Two small servo motors in a robot's forearm each drive a toothed belt. Each needs a mount that lets a fitter tension the belt and then holds the motor still.

Datum: the machined seat, centred on the motor's shaft at mid travel.

- Seat: four M4 threads, 81 mm along the belt by 48 mm across, round a 70 mm square window that the motor passes through. The seat lies in a slot 76 mm wide.
- Motor: 60 mm square, 0.9 kg, with a 50 mm pilot 3 mm high and four 4.5 mm holes on a 70 mm circle in a 7 mm flange. Its screws go in from the motor's side.
- Travel: 4 mm each way along the belt.
- The belt runs from 10 mm above the seat.
- Belt pull up to 100 N, with vibration.
- 600 a year.

This is a flat part with a few holes, so it is laser-cut from 4 mm S235. The motor screws thread into it, and 4 mm gives an M4 a full diameter of steel. Aluminium of that thickness would hold these small threads less well when motors are changed.

The plate is 102 x 62 mm. It bridges the window lengthwise and lands on the seat at both ends, where the slots are. Its width leaves 7 mm each side in the 76 mm slot.

Four slots, 4.5 mm wide, let the plate shift by 4 mm each way. The laser cuts them together with the 50.4 mm hole for the motor's pilot, so only the four M4 threads remain to be cut. Screw heads on top of the plate reach 8 mm, 2 mm below the belt.

Friction under four M4 screws holds the 100 N. Zinc plating keeps rust away.

The model, in build123d:

```python
"""Motor plate."""

import math
from collections import namedtuple
from functools import cache
from build123d import *

STOCK = 3  # on the machined faces of castings
PITCH = {3: 0.5, 4: 0.7, 5: 0.8, 6: 1, 8: 1.25, 10: 1.5, 12: 1.75, 14: 2, 20: 1.5, 25: 1.5, 70: 2}
TAP_DRILL = {3: 2.5, 4: 3.3, 5: 4.2, 6: 5, 8: 6.8, 10: 8.5, 12: 10.2, 14: 12, 20: 18.5, 25: 23.5}
CLEARANCE = {3: 3.4, 4: 4.5, 5: 5.5, 6: 6.6, 8: 9, 10: 11, 14: 15.5, 16: 18}
MARK = 4  # width of the zero marks: at each joint's zero a gauge of this thickness enters a notch in both links
DRILL_POINT, JIG_POINT = 140, 118  # carbide; the high-speed steel drills that make plain blind holes
ADD = Mode.ADD
CUT = Mode.SUBTRACT


def top(z, x=0, y=0):
    return Plane((x, y, z), (1, 0, 0), (0, 0, 1))


def polar(r, angle):
    return r * math.cos(math.radians(angle)), r * math.sin(math.radians(angle))


def circle_of(count, d, start=0):
    return [polar(d / 2, start + k * 360 / count) for k in range(count)]


def corners(w, h):
    return [(w / 2, h / 2), (-w / 2, h / 2), (-w / 2, -h / 2), (w / 2, -h / 2)]


def outline(*points):
    """A closed sketch through (x, y) corners; a third number is the corner's radius."""
    with BuildSketch(mode=Mode.PRIVATE) as sketch:
        Polygon(*[p[:2] for p in points], align=None)
        for x, y, r in (p for p in points if len(p) > 2):
            fillet(sketch.vertices().sort_by_distance((x, y, 0))[0], r)
    face = sketch.sketch.face()
    return face if face.normal_at().Z > 0 else -face


def oblong(w, h, r, x=0, y=0):
    return outline(*[(x + u, y + v, r) if r else (x + u, y + v) for u, v in corners(w, h)])


def stadium(length, d, x=0, y=0):
    with BuildSketch(mode=Mode.PRIVATE) as sketch:
        with Locations((x, y)):
            SlotCenterToCenter(length, d)
    return sketch.sketch.face()


def pad(sketch, plane, height, mode=ADD, draft=0):
    """Extrudes a sketch from a work plane; a negative height goes into it."""
    return extrude(plane * sketch, abs(height), dir=plane.z_dir * math.copysign(1, height), taper=draft, mode=mode)


def spin(profile, plane=Plane.XY, mode=ADD):
    """Revolves (diameter, height) corners about the plane's normal; a third number is the corner's radius."""
    half = Plane(plane.origin, plane.x_dir, -plane.y_dir) * outline(*[(p[0] / 2, *p[1:]) for p in profile])
    return revolve(half, Axis(plane.origin, plane.z_dir), mode=mode)


def rod(d, start, end, plane=Plane.XY, mode=ADD, bore=0):
    return spin([(bore, start), (d, start), (d, end), (bore, end)], plane, mode)


Flat = namedtuple("Flat", "plane w h r above", defaults=(0, STOCK + 3))  # a faced rectangle
Seat = namedtuple("Seat", "plane d depth lead inner above", defaults=(0, 0, 0, STOCK + 3))  # a round seat, or a ring round a spigot
Holes = namedtuple("Holes", "plane spots kind d depth through above", defaults=(False, 0))  # kind: drill, tap, ream, spot
Notch = namedtuple("Notch", "plane length depth")  # a zero mark along the plane's x


def tapped(plane, spots, m, depth, through=False):
    return Holes(plane, spots, "tap", m, depth, through)


def pilot_hole(holes):
    """Diameter and full depth of the drill that goes first."""
    if holes.kind == "tap":
        return TAP_DRILL[holes.d], holes.depth + (0.5 if holes.through else 2.5 * PITCH[holes.d])
    if holes.kind == "ream":
        return holes.d - 0.2, holes.depth + 0.5
    return holes.d, holes.depth + 0.5 * holes.through


def places(holes, lift=0):
    return [holes.plane.location * Pos(x, y, lift) for x, y in holes.spots]


def machine(*features):
    """Cuts flats, seats, notches and holes from the part being built."""
    for f in features:
        if isinstance(f, Flat):
            pad(oblong(f.w, f.h, f.r), f.plane, f.above, CUT)
        elif isinstance(f, Seat):
            wall = [(f.d, -f.lead), (f.d + 2 * f.lead, 0), (f.d + 2 * f.lead, f.above)] if f.lead else [(f.d, f.above)]
            spin([(f.inner, -f.depth), (f.d, -f.depth), *wall, (f.inner, f.above)], f.plane, CUT)
        elif isinstance(f, Notch):
            pad(stadium(f.length, MARK, f.length / 2), f.plane.offset(1), -f.depth - 1, CUT)
        else:
            d, depth = pilot_hole(f)
            angle = JIG_POINT if f.kind == "drill" and not f.through else DRILL_POINT
            point = 0 if f.kind == "spot" else d / 2 / math.tan(math.radians(angle / 2))
            wall = [(f.d, -f.depth), (d, -f.depth)] if d != f.d else []
            tool = spin([(0, f.above), (f.d, f.above), *wall, (d, -depth), (0, -depth - point)], mode=Mode.PRIVATE)
            with Locations(*places(f)):
                add(tool, mode=CUT)


SMALL_PILOT = 50
SMALL_SPOTS = circle_of(4, 70, 45)
MOTOR_PLATE_PITCH = (81, 48)
MOTOR_PLATE, MOTOR_PLATE_THICK, TENSION = (102, 62), 4, 8  # TENSION: the motor's travel in its slots
MOTOR_PLATE_HOLES = tapped(top(MOTOR_PLATE_THICK), SMALL_SPOTS, 4, MOTOR_PLATE_THICK, True)


@cache
def motor_plate_blank():
    with BuildPart() as blank:
        pad(oblong(*MOTOR_PLATE, 4), top(0), MOTOR_PLATE_THICK)
        rod(SMALL_PILOT + 0.4, 0, MOTOR_PLATE_THICK, mode=CUT)
        for spot in corners(*MOTOR_PLATE_PITCH):
            pad(stadium(TENSION, CLEARANCE[4], *spot), top(0), MOTOR_PLATE_THICK, CUT)
    return blank.part


with BuildPart() as plate:
    add(motor_plate_blank())
    machine(MOTOR_PLATE_HOLES)

result = plate.part
```
